We need a short link that keeps the side of a folding chair upright as the chair opens. Take the pivot on the leg as datum. The other pivot, on a crossed seat frame, is 158 mm away. Both are 5 mm shanks with parallel axes, and both tubes present their faces in one plane, each with a 1 mm nylon washer of 10 mm outside diameter.

The link turns from nearly upright when folded to 6° past level when open. When someone leans back hard, it is pushed endwise with 1.0 kN; assume that its ends can tilt. Sand and salt air get everywhere. Four go into each chair, 200,000 a year, so the cost of each one matters.

Endwise push makes this a buckling problem. A 20 mm wide aluminium strip with 158 mm between free ends buckles at about 370 N if it is 2 mm thick and at 1.2 kN if it is 3 mm. I take 3 mm.

Both pivots lie in one plane, so the link is flat, and 200,000 a year pays for a die that pierces and blanks it in one stroke. Both holes are then punched together, which holds the 158 mm centres. Strip in 5052-H32 stands salt air well; tumbling takes off the burrs and anodising finishes it.

The holes are 5.2 mm, so the link turns freely on its shanks. The ends are full rounds of 10 mm radius, which leave 7.4 mm of metal beyond each hole, cover the washers and have no corners to catch fingers or cloth.

The model, in CadQuery:

```python
"""Link. The origin lies midway between the two pivots; the one on the leg is at x = -79."""

import cadquery as cq

PIVOT = 120
LINK_PIVOT = 380
TO_LINK = 418
LINK, LINK_WIDTH = TO_LINK - (LINK_PIVOT - PIVOT), 20  # at this length it folds in line with the leg
LINK_THICK = 3
RIVET_HOLE = 5.2

result = (
    cq.Workplane("XY")
    .slot2D(LINK + LINK_WIDTH, LINK_WIDTH)
    .pushPoints([(-LINK / 2, 0), (LINK / 2, 0)])
    .circle(RIVET_HOLE / 2)
    .extrude(LINK_THICK)
)
```
